Design the former for the coil of a 240 V solenoid.

- It carries 2,250 turns of 0.212 mm enamelled copper wire. Allow for copper filling at most 60% of the winding space.
- It slides over a brass sleeve, 16 mm outside.
- Around it is a steel yoke of 28 mm bore, between two steel faces 38 mm apart.
- After winding, an insulating jacket is moulded over coil and former. It needs 0.8 mm at the outside and at both ends, plus 0.1 mm of play to the yoke.
- Two terminal pins, 0.8 mm across and 17 mm long, stand parallel to the axis at one end. They are 4 mm apart and 11.1 mm to one side of the axis; the steel face is notched round them.
- Both wire ends must reach the pins without crossing the layers.
- Mains insulation, flame-retardant; the coil runs at up to about 80 °C.
- Quantity: 2,000 a year.

Thin, stiff, insulating walls at coil temperature suggest glass-filled nylon. I mould it in PA6-GF30 V0 round its two pins, with two slides for the winding space.

From the yoke inward, 28 less 0.2 of play and two jacket walls of 0.8 leaves 26.2 for the cheeks. The tube is 18.2 outside. Its bore is 16.2 in the middle and opens to 16.6 at the ends for draft, so it clears the sleeve everywhere.

The winding space is 34 long and 4 deep, or 136 mm². The copper takes 2,250 x 0.0353 = 79 mm², a fill of 58%.

The tube is 37.6 long, 0.4 less than its room. It stands 0.8 beyond each 1 mm cheek, so the jacket can close over the ends. Bosses 2.6 across and 3 high hold the pins. A slot 1 wide in the cheek between them runs in nearly to the tube, so the start of the winding leaves without crossing the layers.

CAD program (CadQuery, mm):

```python
"""Bobbin."""

from math import radians, tan
import cadquery as cq

END_PLAY = 0.4
YOKE_L = 38
BOBBIN_TUBE_D, BOBBIN_BORE, CHEEK_T, COIL_D, JACKET_T = 18.2, 16.2, 1, 26.2, 0.8
BOBBIN_DRAFT, BOBBIN_BORE_DRAFT = 1, 0.6
PIN_D = 0.8
PIN_PITCH = 4
PIN_Y = -11.1
PIN_BOSS_D = 2.6
PIN_BOSS_L = 3
TAIL_SLOT = 1
EDGE = 0.3
PLAY = 0.1


def lean(length, angle):
    return length * tan(radians(angle))


BOBBIN_L = YOKE_L - END_PLAY
CHEEK_TOP = BOBBIN_L - JACKET_T
COIL_FOOT, COIL_TOP = JACKET_T + CHEEK_T, CHEEK_TOP - CHEEK_T
WINDOW = [(COIL_D / 2, COIL_FOOT - lean((COIL_D - BOBBIN_TUBE_D) / 2, BOBBIN_DRAFT)),
          (BOBBIN_TUBE_D / 2, COIL_FOOT), (BOBBIN_TUBE_D / 2, BOBBIN_L / 2)]
TAIL_SLOT_Y = -BOBBIN_TUBE_D / 2 - EDGE
PINS = [(x * PIN_PITCH / 2, PIN_Y) for x in (-1, 1)]


def rim(d, z):
    """A test for the round edge at this diameter and z."""
    return lambda e: (e.geomType() == "CIRCLE" and abs(2 * e.radius() - d) < 0.01
                      and abs(e.Center().z - z) < 0.01)


middle = BOBBIN_L / 2
body = (
    cq.Workplane("XZ")
    .polyline([(BOBBIN_BORE / 2, middle), (BOBBIN_BORE / 2 + lean(middle, BOBBIN_BORE_DRAFT), 0),
               (BOBBIN_TUBE_D / 2 - PLAY, 0), (BOBBIN_TUBE_D / 2, JACKET_T), (COIL_D / 2, JACKET_T), *WINDOW])
    .close()
    .revolve(360, (0, 0, 0), (0, 1, 0))
)
body = body.edges().filter(rim(BOBBIN_TUBE_D, COIL_FOOT)).fillet(EDGE)
body = body.edges().filter(rim(COIL_D, JACKET_T)).fillet(JACKET_T / 2)  # the jacket's inside corner
body = body.mirror("XY", (0, 0, middle), union=True)

# start and finish leave by this slot without crossing the layers
tail_slot = (
    cq.Workplane("XY", origin=(0, TAIL_SLOT_Y - COIL_D, COIL_TOP))
    .box(TAIL_SLOT, COIL_D, CHEEK_T, centered=(True, False, False))
)
pin_plane = cq.Workplane("XY", origin=(0, 0, CHEEK_TOP))
bosses = pin_plane.pushPoints(PINS).circle(PIN_BOSS_D / 2).extrude(PIN_BOSS_L, taper=BOBBIN_DRAFT)
pin_holes = pin_plane.pushPoints(PINS).circle(PIN_D / 2).extrude(PIN_BOSS_L)

result = body.cut(tail_slot).union(bosses).cut(pin_holes)
```
